Please design the clockwise propeller (seen from above) for a 50 g toy quadcopter. Two go on each craft, 400,000 a year.

Datum: the motor shaft's axis and the top of the motor housing. The shaft is 1.0 mm in diameter, plain, and ends 3.6 mm above the housing. Keep at least 0.4 mm above the housing. The next rotor's axis is 82 mm away. The body reaches under the edge of the disc but stays below the housing's top.

It must lift 24 g at 27,000 rpm for no more than 1.1 mN m. The motor gives 3.3 mN m when stalled, and the propeller must not slip then. It will hit walls, furniture and fingers, so it should bend before it breaks or cuts. Owners pull it off and push on a new one without tools.

Strikes settle the material: PP bends and springs back, and it moulds in a plain two-plate tool.

I take two blades on a 55 mm disc, well inside the 82 mm spacing. Plan width peaks at 7.3 mm at 60% of the radius. Pitch angle falls from 29° at the hub to 8.5° at the tip, about 25 mm of advance a turn over the outer half. Thrust, grip and pull-off are to be tested.

Blades are 0.9 mm thick at mid-span. Their edges are 0.2 mm, which still fills and is not sharp. At 27,000 rpm a 0.1 g blade centred at 14.5 mm pulls about 12 N, or 4 MPa on its root.

The hub is 4 mm across and 3.7 mm high. Its bore is 0.03 mm tight on the shaft and 3.1 mm deep, so its floor lands on the shaft's end and sets a 0.5 mm gap. A 0.6 mm hole vents it.

CAD program (CadQuery, mm):

```python
"""Propeller B. Turns clockwise. The shaft's axis is z, and z = 0 is the hub's underside, 0.5 mm above the top of the motor housing.
POD_TOP (the housing's top), MOTOR_Z and PROP_Z are heights above the floor under the craft; the motor itself ends WALL below POD_TOP."""

import math
import cadquery as cq

WALL = 1.0
POD_TOP = 24.3
MOTOR_LENGTH = 16
SHAFT_D = 1
SHAFT_OUT = 4.6
SHAFT_GRIP = 0.03
MOTOR_Z = POD_TOP - WALL - MOTOR_LENGTH
PROP_R, PROP_Z, HUB_D, HUB_HEIGHT, HUB_VENT = 27.5, 24.8, 4, 3.7, 0.6
SHAFT_IN = MOTOR_Z + MOTOR_LENGTH + SHAFT_OUT - PROP_Z
BLADE_ROWS = [  # radius, width in plan, height, pitch angle, thickness
    (1.2, 2.6, 1.9, 29, 1.2), (2.5, 3.2, 1.8, 27.5, 1.15), (5, 4.3, 1.7, 24.5, 1.05), (8.5, 5.8, 1.7, 20.5, 0.95), (12.5, 6.9, 1.7, 16.5, 0.9), (16.5, 7.3, 1.8, 13.5, 0.9), (20, 6.8, 2, 11.5, 0.9),
    (23, 5.7, 2.1, 10, 0.85), (25.5, 3.9, 2.2, 9, 0.8), (26.9, 2.1, 2.3, 8.5, 0.55), (PROP_R, 0.6, 2.3, 8.5, 0.3)]
BLADE_CAMBER, BLADE_NOSE, BLADE_EDGE = 0.05, 0.3, 0.2  # camber and round nose as shares of the width; the land at both edges
BLADE_TAIL = 6  # the power by which the section tapers to its tail: late, so that the edge still fills


def tan(degrees):
    return math.tan(math.radians(degrees))


def blade_point(row, share, lift):
    """A point of a blade's section, at that share of its width behind the leading edge: lift is 1 on its back, -1 on its face and 0 on the camber line."""
    radius, width, height, pitch, thick = row
    y = width * (0.5 - share)
    swell = lift and (BLADE_EDGE + (thick - BLADE_EDGE) * math.sqrt(1 - max(1 - share / BLADE_NOSE, 0) ** 2) * (1 - share ** BLADE_TAIL)) / 2
    return cq.Vector(radius, y, height + y * tan(pitch) + BLADE_CAMBER * width * (4 * share * (1 - share) - 0.5) + lift * swell)


def make_propeller_a():
    """Turns anticlockwise, seen from above."""
    sections, steps = [], [k / 6 for k in range(7)]
    for row in BLADE_ROWS:
        back, face = ([blade_point(row, t * t * (1.5 - t / 2), lift) for t in steps] for lift in (1, -1))
        sections.append(cq.Wire.assembleEdges([
            cq.Edge.makeSpline(back, parameters=steps), cq.Edge.makeLine(back[-1], face[-1]),
            cq.Edge.makeSpline(face, parameters=steps), cq.Edge.makeLine(face[0], back[0])]))
    blade = cq.Workplane(obj=cq.Solid.makeLoft(sections))
    return (
        cq.Workplane("XY")
        .circle(HUB_D / 2)
        .extrude(HUB_HEIGHT)
        .edges("%CIRCLE")
        .chamfer(0.25)
        .union(blade)
        .union(blade.rotate((0, 0, 0), (0, 0, 1), 180))
        .faces("<Z")
        .workplane()
        .cskHole(SHAFT_D - SHAFT_GRIP, SHAFT_D + 0.4, 82, SHAFT_IN)  # its floor stops on the shaft's end
        .faces("<Z")
        .workplane()
        .hole(HUB_VENT)
    )


result = make_propeller_a().mirror("XZ")
```
